This blade wraps one side of a tree stem and shears off limbs as the stem runs past, mostly against its upper edge, sometimes against the lower one when the stem backs up.

It is carried from behind. Seen from above, with the knife's pin at zero, the carrier's hollow seat starts at (-144, -6) and ends at (-524, 62), both in mm. It is straight at the ends and has a 392 mm radius between. The carrier is a 20 mm rib along the full length. A block above it backs the blade: it reaches 335 mm out from the pin at its foot, and 256 mm at its top, 78 mm over the rib's underside.

Another knife crosses overhead, so stay below 115 mm over the rib's underside, and go no more than 25 mm under it. An 80 mm limb strikes with 37 kN along the stem, at worst near the tip. Make 120 a year.

Limbs strike along the stem, so the blade stands on edge: 110 mm high and 12 mm thick. A strike at the tip acts 187 mm beyond the backing block. Without the rib's help, the bevelled section then sees over 400 MPa. That would bend S355; 450 HB wear steel takes it and keeps its edge.

The blank is laser-cut, about 395 mm long, and rolled to a 380 mm inner radius to lie in the seat. A press tool would not pay at this number.

The upper edge is ground at 30 degrees on the side away from the stem, so it cuts close to the bark. A 1 mm land keeps it from chipping. The lower edge has a smaller bevel, 14 mm high, on the stem side, for feeding backward. The blade hangs 5 mm below the rib, so that edge meets the limbs first.

The model, in FreeCAD:

```python
"""Far upper blade.

The knife's pin is at x = y = 0. z = 0 is the blade's lower edge, 5 mm below the rib's underside.
"""

import math
import FreeCAD as App
import Part
from FreeCAD import Vector

BLADE_T, BEVEL_ANGLE, BEVEL_LAND = 12, 30, 1
BACK_BEVEL = 14  # high: along an upper blade's lower edge, on the side of the stem
UPPER_BLADE, UPPER_BLADE_R, UPPER_BLADE_H = [(-147, -11), (-345, 104), (-522, 56)], 380, 110


def section(corners, x=0):
    """A face across the strip, through corners (y, z)."""
    points = [Vector(x, y, z) for y, z in corners]
    return Part.Face(Part.makePolygon(points + points[:1]))


def rounded(plate, x, y, radius):
    """The plate with its corner at (x, y) rounded."""
    corner = Vector(x, y, BLADE_T / 2)
    return plate.makeFillet(radius, [e for e in plate.Edges if e.CenterOfMass.distanceToPoint(corner) < 1e-4])


def bevel_on(top):
    """What the wheel takes off a blade whose edge lies at the height top."""
    slope = 1 / math.tan(math.radians(BEVEL_ANGLE))
    return [(top + slope, BEVEL_LAND - 1), (top + slope, BLADE_T + 1), (top - (BLADE_T + 1 - BEVEL_LAND) * slope, BLADE_T + 1)]


def back_bevel():
    high, deep = BACK_BEVEL, BACK_BEVEL * math.tan(math.radians(BEVEL_ANGLE))
    return [(-high / 4, 1.25 * deep), (2 * high, -deep), (-high / 4, -deep)]


# The path is the strip's middle line, bent to its left
start, knee, end = [Vector(x, y, 0) for x, y in UPPER_BLADE]
angle = math.degrees((knee - start).getAngle(end - knee))
setback = (UPPER_BLADE_R + BLADE_T / 2) * math.tan(math.radians(angle / 2))
first = (knee - start).Length - setback
last = (end - knee).Length - setback

# The strip runs along x; y is the height and z the thickness
bevels = [bevel_on(UPPER_BLADE_H), back_bevel()]
wheels = [section(bevel, -1).extrude(Vector(2000, 0, 0)) for bevel in bevels]
centre, axis = Vector(first, 0, -UPPER_BLADE_R), Vector(0, 1, 0)

root = Part.makeBox(first, UPPER_BLADE_H, BLADE_T)
root = rounded(root, 0, UPPER_BLADE_H, 8).cut(wheels)

profile = section([(0, 0), (UPPER_BLADE_H, 0), (UPPER_BLADE_H, BLADE_T), (0, BLADE_T)], first)
profile = profile.cut([section(bevel, first) for bevel in bevels]).Faces[0]
bend = profile.revolve(centre, axis, angle)

tip = Part.makeBox(last, UPPER_BLADE_H, BLADE_T, Vector(first, 0, 0))
tip = rounded(tip, first + last, 0, 8)
tip = rounded(tip, first + last, UPPER_BLADE_H, 18)
tip = tip.cut(wheels).rotated(centre, axis, angle)

blade = root.multiFuse([bend, tip]).removeSplitter()

# Stand the strip on its path
up = Vector(0, 0, 1)
along = (knee - start).normalize()
outward = along.cross(up)
place = App.Placement(start - outward * (BLADE_T / 2), App.Rotation(along, up, outward, "XYZ"))

result = blade.transformed(place.toMatrix())
Part.show(result)
```
